On a tailstock for milling tables, this head carries the sliding quill and is clamped to an upright's flat face. Positions are from the pivot axis.

- Quill: 25 mm, ground, 0.010 to 0.022 mm play; axis 25.5 mm below the pivot, 29 ±0.01 mm from the face.
- Pivot bolt: 20 mm, head 25.5 × 8 mm. Second bolt: 17 mm, collar 28 mm, 82.5 mm below. Each pulls 16 kN. Tilt 10 degrees each way.
- Feed: M12 screw, 22 mm below the quill, entering up to 48 mm from behind; its collar comes to 77.9 mm behind the pivot.
- Quill stop: M8 screw from below, 4.4 mm ahead.
- Lock: hand nut on an M10 stud, 60.5 mm ahead, 46.5 mm below, pulling 3 kN. It must hold 800 N without pushing the quill aside.
- Load 135 mm ahead: 800 N along, 500 N across.
- Room: 106 mm below the pivot.
- Chips, cutting fluid; oil can only.
- 300 a year.

Quill, feed screw, lock and two clamp bolts all meet in this part, so I cast it in grey iron, in sand. At 300 a year that costs less than fabricating the shape. The back is ground first. The bore is then bored from it, which sets the 29 mm, and honed.

The barrel is 158 mm long. The feed screw's offset tips the quill with 800 × 0.022 = 17.6 N m. Over 114 mm between the middles of the two bearing lands, that is only about 155 N on each.

The pivot bolt squeezes the barrel between the lands, so the bore there is opened to 25.5 mm over 70 mm. The oiler feeds this space.

For the lock, a 2 mm slit under the bore lets the stud draw the nose shut around the quill. A cross cut from behind frees the rear jaw from the flange, which would otherwise hold it open. The grip is to be tested.

A curved slot 17.5 mm wide passes round the lower bolt, and its ends stop the tilt.

CAD program (build123d, mm):

```python
"""Head."""

from math import radians, tan
from build123d import *

PITCH = {5: 0.8, 6: 1, 8: 1.25, 10: 1.5, 12: 1.75}  # ISO metric coarse
STOCK, DRAFT = 2.5, 1.2  # castings: machining stock, least draft
TIGHT = 0.02
FACE_Y = 29
SWING = 10
FRONT, HEAD_PARTING, BARREL_DRAFT = -19, 24, 3
NOSE, TAIL, NOSE_BEVEL = -80.5, 77.5, 10
BARREL_TOP, BARREL_LOW, BELLY, BELLY_Y = -4, -40, -51.5, -11
LEVEL, LEVEL_PADS = -1, (-50, 56)  # two pads for a spirit level, and their inner ends
BOSS_R, LOBE_R, LOBE_LOW = 23, 19, -63
PLATE_Y, PLATE_X, PLATE_TOP, PLATE_LOW, ARCH = 20, 45, 31, -101, 6
ARC_R, ARC_W, ARC_PAD_W, ARC_PAD_Y = 82.5, 17.5, 33, 18.5
PIVOT = 20
PIVOT_HEAD_H = 8
PIVOT_RECESS = 26.5
OILER, OILER_AT = 6, (14.5, -29)  # DIN 3410 F
QUILL = 25
QUILL_Z = -25.5
QUILL_NOSE = -79
CHAMBER, CHAMBER_X = 25.5, 35
RETRACT = 7
MORSE_TAPER = 0.05
MORSE_L = 64
CENTRE_IN = TIGHT / MORSE_TAPER
FEED_DROP = 22
FEED_THREAD = 12
FEED_BOSS_R, FEED_BOSS_X, FEED_RAMP = 12, 23, 14
FEED_TAP, FEED_DRILL = 51, 56
STOP_THREAD = 8
STOP_L = 24
DOG = 6.4
STOP_HEAD_H = 4.5
STOP_RECESS = 14
FEED_Z = QUILL_Z - FEED_DROP
CENTRE_END = CENTRE_IN + MORSE_L
STOP_X, STOP_Z = QUILL_NOSE + CENTRE_END + RETRACT + DOG / 2, QUILL_Z - STOP_L
LOCK_AT, LOCK_THREAD, LOCK_HOLE = (-60.5, -46.5), 10, 11
SLIT, SAW_D, SAW_AT, CROSS_AT = 2, 100, (-56, -79), (-48, 38, -62)


def across(y):
    """The upright plane at y, facing the front."""
    return Plane.XZ.offset(-y)


def outline(plane, corners):
    """A face from corners (u, v, radius)."""
    with BuildSketch(plane) as sketch:
        Polygon(*[c[:2] for c in corners], align=None)
        for u, v, radius in corners:
            if radius:
                fillet(sketch.vertices().sort_by_distance((u, v))[0], radius)
    return sketch.sketch.face()


def both_sides(corners):
    return corners + [(-u, v, r) for u, v, r in corners[::-1] if u]


def drafted(sketch, y, angle=DRAFT, edge=0):
    """An upright sketch drawn out to y with draft, its far edge rounded."""
    start = sketch.center().Y
    way = Vector(0, y - start, 0).normalized()
    with BuildPart() as part:
        extrude(sketch, abs(y - start), dir=way)
        draft(part.faces().filter_by(Plane.XZ, reverse=True), Plane((0, start, 0), z_dir=way), angle)
        if edge:
            fillet(part.faces().sort_by(Axis((0, 0, 0), way))[-1].edges(), edge)
    return part.part


def roots(part, y):
    """The edges where pads and ribs stand on the wall at y."""
    wall = part.faces().filter_by(Plane.XZ).filter_by_position(Axis.Y, y - 0.1, y + 0.1)[0]
    return [edge for wire in wall.inner_wires() for edge in wire.edges()]


def blend(body, y, radius, half_width, low, high):
    """The fillet where a body runs into a wall at y; it fades out at the wall's edges."""
    with BuildPart() as part:
        add(body)
        extrude(outline(across(y), both_sides([(300, -300, 0), (300, 300, 0)])), -1)
        fillet(roots(part, y), radius)
        add(drafted(outline(across(y), both_sides([(half_width, low, 0), (half_width, high, 0)])), y - radius - 1, 35), mode=Mode.INTERSECT)
    return part.part


def turned(profile):
    """A solid of revolution from (radius, z), listed along z."""
    with BuildPart() as part:
        with BuildSketch(Plane.XZ):
            Polygon((0, profile[0][1]), *profile, (0, profile[-1][1]), align=None)
        revolve(axis=Axis.Z)
    return part.part


def drilled(at, way, d, depth, tap_depth=0):
    """The room of a drilled hole with its point; with tap_depth, d is the thread."""
    r = (d - PITCH[d] if tap_depth else d) / 2
    mouth = [(d / 2, 0), (d / 2, tap_depth), (r, tap_depth)] if tap_depth else [(r, 0)]
    return Plane(at, z_dir=way) * turned([*mouth, (r, depth), (0.05, depth + (r - 0.05) * tan(radians(20)))])


def lean(length):
    return length * tan(radians(DRAFT))


def arc_slot(y, width):
    with BuildSketch(across(y)) as sketch:
        with BuildLine():
            arc = CenterArc((0, 0), ARC_R, -90 - SWING, 2 * SWING)
        SlotArc(arc, width)
    return sketch.sketch.face()


def belly_section(x, y, low, radius):
    return outline(Plane.YZ.offset(x), [(FRONT + 0.3, BARREL_LOW, 0), (y, low, radius), (HEAD_PARTING, low - 1, 0), (HEAD_PARTING, BARREL_LOW, 0)])


def head_casting():
    nose, tail, pad = NOSE - STOCK + 1, TAIL + STOCK - 0.5, LEVEL + STOCK - 1
    # barrel: level pads, pivot boss and lock lobe
    side = outline(across(FRONT), [
        (nose, LOBE_LOW, LOBE_R + 2), (LOCK_AT[0] + LOBE_R, LOBE_LOW, LOBE_R), (LOCK_AT[0] + LOBE_R + 0.5, BARREL_LOW, 3.5), (tail, BARREL_LOW, 0), (tail, pad, 0),
        (LEVEL_PADS[1] + 2, pad, 0), (LEVEL_PADS[1] - 4, BARREL_TOP, 6), (BOSS_R + 0.5, BARREL_TOP, 5), (BOSS_R - 1, BOSS_R, BOSS_R),
        (1 - BOSS_R, BOSS_R, BOSS_R), (-BOSS_R - 0.5, BARREL_TOP, 5), (LEVEL_PADS[0] + 3, BARREL_TOP, 6), (LEVEL_PADS[0] - 1.5, pad, 0),
        (NOSE + NOSE_BEVEL + 1.5, pad, 0), (nose, LEVEL - NOSE_BEVEL - 1.5, 0)])
    plate = outline(across(HEAD_PARTING), both_sides([(20, PLATE_LOW, 120), (PLATE_X, PLATE_LOW + ARCH, 8), (PLATE_X, PLATE_TOP - ARCH, 4), (26, PLATE_TOP, 70)]))
    with BuildPart() as casting:
        add(drafted(side, HEAD_PARTING, -BARREL_DRAFT))
        add(blend(casting.part, PLATE_Y, 2.5, PLATE_X - 3.5, QUILL_Z, PLATE_TOP))
        add(drafted(side, FRONT - STOCK, BARREL_DRAFT))
        # belly under the quill, deepening into the feed screw's boss
        shallow, deep = (BELLY_Y, BELLY, 8), (-6, FEED_Z - FEED_BOSS_R, FEED_BOSS_R)
        stations = [(LOCK_AT[0], *shallow), (FEED_BOSS_X - FEED_RAMP, *shallow), (FEED_BOSS_X, *deep), (tail + 3, *deep)]
        belly = loft([belly_section(*s) for s in stations], ruled=True)
        add(blend(belly, PLATE_Y, 2.5, PLATE_X - 3.5, -ARC_R, BARREL_LOW - 2))
        split(bisect_by=Plane((tail - 0.2, FRONT, 0), z_dir=(-1, lean(1), 0)))
        # flange and apron, with the pad of the curved slot
        add(drafted(plate, PLATE_Y, 3, edge=3))
        add(drafted(plate, FACE_Y + STOCK, 3))
        add(drafted(arc_slot(PLATE_Y + 2, ARC_PAD_W + 1.5), ARC_PAD_Y - STOCK, 15))
    return casting.part


with BuildPart() as head:
    add(head_casting())
    # back, front and both ends; level pads; slot pad
    with Locations(((NOSE + TAIL) / 2, (FRONT + FACE_Y) / 2, 0)):
        Box(TAIL - NOSE, FACE_Y - FRONT, 300, mode=Mode.INTERSECT)
    with Locations(*[(s * (PLATE_X + 21), 0, LEVEL + 5) for s in (1, -1)]):
        Box(40, 60, 10, mode=Mode.SUBTRACT)
    extrude(arc_slot(ARC_PAD_Y, ARC_PAD_W + 2), 5, mode=Mode.SUBTRACT)
    extrude(arc_slot(FACE_Y, ARC_W), FACE_Y - ARC_PAD_Y, mode=Mode.SUBTRACT)
    with Locations(across(FRONT)):
        CounterBoreHole(PIVOT / 2, PIVOT_RECESS / 2, PIVOT_HEAD_H)
        with Locations(LOCK_AT):
            CounterBoreHole(LOCK_THREAD / 2, LOCK_HOLE / 2, -FRONT)
        with Locations(OILER_AT):
            Hole(OILER / 2, -FRONT)
    with Locations(Plane.YZ), Locations((0, QUILL_Z)):
        Hole(QUILL / 2)
    add(drilled((TAIL, 0, FEED_Z), (-1, 0, 0), FEED_THREAD, FEED_DRILL, FEED_TAP), mode=Mode.SUBTRACT)
    # the quill runs on two lands; between them, where the pivot bolt squeezes the barrel, the bore stands clear
    with Locations(Plane.YZ), Locations((0, QUILL_Z)):
        Cylinder(CHAMBER / 2, 2 * CHAMBER_X, mode=Mode.SUBTRACT)
    # seat and thread of the stop screw, from below
    with Locations(Plane((STOP_X, 0, STOP_Z - STOP_HEAD_H), z_dir=(0, 0, -1))):
        CounterBoreHole(STOP_THREAD / 2, STOP_RECESS / 2, STOP_HEAD_H, STOP_L)
    # the slit lets the nose close on the quill, and a cross cut frees its rear jaw from the flange
    with BuildSketch(Plane.XZ):
        SlotCenterPoint((NOSE, SAW_AT[1]), SAW_AT, SAW_D)
    extrude(amount=SLIT / 2, both=True, mode=Mode.SUBTRACT)
    with Locations(CROSS_AT):
        Cylinder(SAW_D / 2, SLIT, rotation=(0, 90, 0), mode=Mode.SUBTRACT)

result = head.part
```
